This rail closes the bottom of a wheeled laboratory cabinet at its front and again at its rear. We need 40 a year.

Positions are measured along the rail from its middle.
- It fits between two corner posts 780 mm apart, whose faces are 60 mm wide. One M8x25 screw comes through each post on the rail's centreline; its head seats 9 mm from the joint.
- The floor plate lies on top, its edge 13 mm back from the rail's outer face, held by M6 screws at ±250.
- A caster plate lies against the underside at each end, held by an M6 screw at ±338. At ±378 the caster's M12 stem and nut (18 mm across flats) stand 8 mm up into the rail.
- The rail carries 150 N from the floor. A wheel carries up to 1,000 N beside each post; it swivels, and trails 22 mm from its stem.
- The side rails, cut from the same stock, hold 1.5 mm panels in their edges.
- Glass dust settles on it, and it is wiped daily.

One stock section has to serve the whole frame, so I choose an extruded 60 × 60 mm profile in 6063-T6 with closed faces that wipe clean, but for two panel slots. Each rail is sawn to 780 mm, then drilled and tapped in a jig.

The 6.8 mm core is tapped M8, 24 mm deep, at both ends; the post's screw reaches 16 mm into it. Behind the middle of each face lies a pad that makes the metal 9 mm thick, so the M6 screws hold in 1.5 diameters of thread without inserts.

Pockets of 22 mm diameter and 10 mm depth at ±378 clear the caster nuts, which measure 20.8 mm over their corners. They end 1 mm short of the rail's ends.

Bending is small: 150 × 780 / 8 = 14,600 N mm on about 10,600 mm³ of outer wall gives 1.4 MPa. The wheel bends the rail's end more: it can stand 12 + 22 = 34 mm from the post, and 1,000 × 34 = 34,000 N mm on the 8,000 mm³ or so of outer wall left at the nut's pocket gives about 4 MPa. That is still small, as 6063-T6 yields at about 170 MPa. The panel slots hold no panel here. Left empty, the upper one, 2.2 mm wide and 6 mm deep, lies open beside the floor plate and catches glass dust that a cloth can't reach. So a soft rubber strip 2.5 mm thick and 5 mm high is pressed into each slot over the full 780 mm, level with the rail's face, and the cloth passes over it. Squeezed to 2.2 mm, the strip grips the slot and swells to 2.5 × 5 / 2.2 = 5.7 mm high at most, which the 6 mm depth takes.

The model, in FreeCAD:

```python
"""Low cross rail, drawn along z about its middle; +y is up and +x looks into the cabinet."""

import FreeCAD as App
import Part
from FreeCAD import Vector

X, Y, Z = Vector(1, 0, 0), Vector(0, 1, 0), Vector(0, 0, 1)
SIDES = (-1, 1)
PITCH = {2: 0.4, 2.5: 0.45, 3: 0.5, 4: 0.7, 5: 0.8, 6: 1, 8: 1.25, 12: 1.75, 16: 1.5}
WIDTH = 900
BEAM, BEAM_WALL, BEAM_PAD, BEAM_CORE = 60, 2.5, 9, 6.8  # inside of the profile
SLOT_SET, SLOT_W, SLOT_DEEP = 10, 2.2, 6  # a rubber strip 2.5 x 5, not drawn, is pressed into each slot
SPAN_X = WIDTH - 2 * BEAM
RAIL_SCREW_X = (-250, 250)
CASTER_X = 378
CASTER_SCREW_X = 338
CASTER_NUT_ROOM = 22


def outline(points):
    """A closed outline."""
    return Part.Face(Part.makePolygon([*points, points[0]]))


def turned(profile, start, way):
    """Revolves (r, h) points about the line from start along way, which is square to x."""
    section = outline([start + X * r + way * h for r, h in profile])
    return section.revolve(start, way, 360)


def hole(d, start, way, depth):
    return Part.makeCylinder(d / 2, depth, start, way)


def pointed(d, start, way, depth):
    """A blind hole with the drill's point; a thread ends 1.5 pitches short of it."""
    pitch = PITCH.get(d, 0)
    core = (d - pitch) / 2
    thread_end = [(d / 2, depth - 1.5 * pitch), (core, depth - 1.5 * pitch)] if pitch else []
    return turned([(0, 0), (d / 2, 0), *thread_end, (core, depth), (0, depth + 0.6 * core)], start, way)


def slot_bars(deep, width, length):
    """A bar at the slot of the +x face and one at the slot of the +y face."""
    half = BEAM / 2
    inner, low = half - deep, SLOT_SET - half - width / 2
    return [
        Part.makeBox(deep, width, length, Vector(inner, low, -length / 2)),
        Part.makeBox(width, deep, length, Vector(low, inner, -length / 2)),
    ]


def beam(length):
    """60 x 60 with closed faces. -x and -y look outward; +x and +y have a slot for a panel; a pad behind the middle of each face takes threads."""
    half, wall, pad = BEAM / 2, BEAM / 2 - BEAM_WALL, BEAM / 2 - BEAM_PAD
    void = [(1.5, 8), (1.5, pad), (9, pad), (9, wall), (wall, wall), (wall, 9), (pad, 9), (pad, 1.5), (8, 1.5)]
    body = Part.makeBox(BEAM, BEAM, length, Vector(-half, -half, -length / 2))
    body = body.makeFillet(2, [e for e in body.Edges if e.BoundBox.ZLength > length / 2])
    chamber = outline([Vector(x, y, -length / 2) for x, y in void]).extrude(Z * length)
    body = body.cut([chamber.rotated(Vector(0, 0, 0), Z, 90 * i) for i in range(4)])
    body = body.fuse(slot_bars(SLOT_DEEP + 2, SLOT_W + 4, length)).removeSplitter()
    core = Part.makeCylinder(BEAM_CORE / 2, length, Vector(0, 0, -length / 2))
    return body.cut([*slot_bars(SLOT_DEEP, SLOT_W, length), core])


length = SPAN_X
on_panel_face = [(6, x) for x in RAIL_SCREW_X]
on_outer_face = [(d, s * x) for s in SIDES for d, x in ((6, CASTER_SCREW_X), (CASTER_NUT_ROOM, CASTER_X))]

holes = [hole(8, Z * (s * length / 2), Z * -s, 24) for s in SIDES]
for side, threads in ((Y, on_panel_face), (-Y, on_outer_face)):
    for d, z in threads:
        holes.append(pointed(d, side * (BEAM / 2) + Z * z, -side, 10 if d == CASTER_NUT_ROOM else 16))

result = beam(length).cut(holes).removeSplitter()
Part.show(result)
```
